Between the two legs of each platform frame goes a step, which also has to make the legs act as one: only one of them is latched at the top, and about 60 Nm of twist must cross to the other.

Datum: middle of the tread's top, x outboard, y across. The legs are painted 45 x 22 mm tubes with 3 mm corners, narrow faces fore and aft, centred on x = 0 and y = ±232.7 at tread level. Going down they lean 15° outboard and 4° apart. They run on above and below. Their narrow faces have 5.1 mm fixing holes for 4.8 mm blind rivets, 24.7 mm under the tread's top and 3 mm from the middle of the face towards the other leg. A brace fixes to the outboard side at y = ±130, 24 mm down, with the same size of rivet. End caps fix through the tread 10 mm from its ends, at x = ±32.5, with 3.2 mm rivets.

Load is 1,470 N anywhere, under wet boots, on at least 70 mm of depth. Yearly number: 40,000.

Twist decides the section. A tread with two open skirts has a torsion constant of about 400 mm⁴; closing it with a 1.6 mm floor gives about 110,000. So I extrude a hollow box in 6061-T6, 36 mm deep, under an 80 mm tread. At midspan 1,470 × 465 / 4 = 171 Nm gives about 50 MPa.

The skirts lean 15° with the legs and straddle their narrow faces, where rivets hold them. Each end of the 480 mm length is notched in one cut through tread and floor, along the leg's lean. The notch is 45.4 mm wide and skims 0.1 mm off each skirt, so it sets the fit on the tube more closely than the extrusion could. Its 7.5 mm corners suit a 15 mm cutter. It goes 23 mm deep, which clears the tube's inboard corner by 0.19 mm at the tread's top; 22 mm would leave only 0.02 mm there, which the paint more than fills.

Fifteen grooves, 0.6 mm deep, give grip. Holes for the legs, braces and caps are drilled in a jig.

The model, in CadQuery:

```python
"""Step."""

from math import cos, radians, sin, tan
import cadquery as cq

DECK_W = 450
PIVOT_X, PIVOT_Z, LEAN, FLARE = 428, 415, 15, 4
PLATE_T = 2.5
PLATE_R = 2
NYLON = dict(bore=10.5, d=20, t=2)
EAR_Y = DECK_W / 2 + PLATE_T + NYLON["t"]  # from the middle to the inner face of the steel plate that hangs each leg on its hinge
KNEE_V = -14  # where, below the hinge, that plate bends out to the flare of the legs
LEG_W = 45
LEG_T = 22
LEG_U = 62
STEP_TOP, STEP_L, STEP_W, STEP_H, BEAD_W = 221, 480, 80, 36, 2
STEP_RIVET_DROP, STEP_RIVET_IN = 24, 3  # under the tread (the legs' flare adds 0.7 at the legs), and in from the middle of the leg
TREAD_T, SKIRT_T, SKIRT_PLAY = 2.2, 1.6, 0.2  # skirts and floor of the step's box; the rivets draw the skirts onto the legs
SKIRT_OUT = SKIRT_PLAY + SKIRT_T
GROOVE_H, GROOVE_W, GROOVE_PITCH, GROOVES = 0.6, 2, 5, 15
NOTCH_W, NOTCH_L, NOTCH_R, SKIM = LEG_W + 2 * SKIRT_PLAY, 23, 7.5, 0.1  # the legs pass through tread and floor; the cut sizes the skirts to them
CAP_T = 2
CAP_RIVET = (-10, 32.5)  # from the end and the middle of the tread
BRACE_T = 2
BRACE_Y = 130
RIVET_HOLE = 5
CAP_HOLE = 3.3
SIN, COS, TAN = (f(radians(LEAN)) for f in (sin, cos, tan))


def v_at(u, z):
    """From the hinge, u runs outboard and v up, both leaning with the legs. Gives the v at which the line u is z above the ground."""
    return (z - PIVOT_Z - u * SIN) / COS


def pos(x, y, z):
    return cq.Location(cq.Vector(x, y, z))


def turn(axis, angle):
    return cq.Location(cq.Vector(0, 0, 0), cq.Vector(*axis), angle)


FRAME = pos(PIVOT_X, 0, PIVOT_Z) * turn((0, 1, 0), -LEAN)
LEG = FRAME * pos(LEG_U, -EAR_Y - PLATE_T - PLATE_R, KNEE_V) * turn((1, 0, 0), -FLARE) * pos(0, PLATE_R + PLATE_T + LEG_T / 2, -KNEE_V)
STEP = pos(PIVOT_X + LEG_U / COS + (PIVOT_Z - STEP_TOP) * TAN, 0, STEP_TOP)
CAP = STEP * pos(0, -STEP_L / 2, 0) * turn((0, 0, 1), -90)
SKIRT_SEATS = [
    LEG
    * pos(s * (LEG_W / 2 + SKIRT_OUT), STEP_RIVET_IN, v_at(LEG_U + s * LEG_W / 2, STEP_TOP - STEP_RIVET_DROP))
    * turn((0, 1, 0), s * 90)
    for s in (1, -1)
]
CAP_SEATS = [CAP * pos(CAP_RIVET[0], s * CAP_RIVET[1], CAP_T) for s in (1, -1)]
SKIRT_U = LEG_U + LEG_W / 2 + SKIRT_OUT
BRACE_TOP_SEAT = FRAME * pos(SKIRT_U + BRACE_T, -BRACE_Y, v_at(SKIRT_U, STEP_TOP - STEP_RIVET_DROP)) * turn((0, 1, 0), 90)


def step_profile():
    """A grooved tread on two skirts, which lean with the legs and straddle them. A floor closes the box, so that one latch holds both legs"""
    inside, outside, edge, floor = NOTCH_W / 2 - SKIM, LEG_W / 2 + SKIRT_OUT, STEP_W / 2, SKIRT_T - STEP_H
    on = lambda u, z: (u / COS - z * TAN, z)
    end = cq.Workplane("XZ", origin=(0, STEP_L / 2, 0))
    body = (
        end.polyline([
            (-edge, 0), (edge, 0), (edge, -TREAD_T), on(outside, -TREAD_T), on(outside, -STEP_H), on(-outside - BEAD_W, -STEP_H),
            on(-outside - BEAD_W, floor), on(-outside, floor), on(-outside, -TREAD_T), (-edge, -TREAD_T)])
        .close()
        .extrude(STEP_L)
    )
    body = body.edges("|Y").filter(lambda e: e.Center().z < -STEP_H / 2).fillet(0.6)
    body = body.edges("|Y").filter(lambda e: e.Center().z > -STEP_H / 2).fillet(1)
    cavity = (
        end.polyline([on(-inside, -TREAD_T), on(inside, -TREAD_T), on(inside, floor), on(-inside, floor)])
        .close()
        .extrude(STEP_L)
        .edges("|Y")
        .fillet(1)
    )
    groove_section = cq.Sketch().rarray(GROOVE_PITCH, 1, GROOVES, 1).trapezoid(GROOVE_W, GROOVE_H, 60, angle=180)
    grooves = cq.Workplane("XZ", origin=(0, STEP_L / 2, -GROOVE_H / 2)).placeSketch(groove_section).extrude(STEP_L)
    return body.cut(cavity).cut(grooves)


STEP_HOLES = [(seat, RIVET_HOLE, 5) for seat in (*SKIRT_SEATS, BRACE_TOP_SEAT)] + [(seat, CAP_HOLE, 6) for seat in CAP_SEATS]

notch = cq.Sketch().rect(NOTCH_W, 2 * NOTCH_L).vertices().fillet(NOTCH_R)
notches = (
    cq.Workplane(cq.Plane(origin=(0, 0, 0), xDir=(COS, 0, SIN), normal=(-SIN, 0, COS)))
    .workplane(offset=-STEP_W)
    .pushPoints([(0, -STEP_L / 2), (0, STEP_L / 2)])
    .placeSketch(notch)
    .extrude(2 * STEP_W)
)
step = step_profile().cut(notches)

for seat, d, depth in STEP_HOLES:
    hole = cq.Workplane(cq.Plane(STEP.inverse * seat)).circle(d / 2).extrude(-depth)
    step = step.cut(hole).cut(hole.mirror("XZ"))

result = step
```
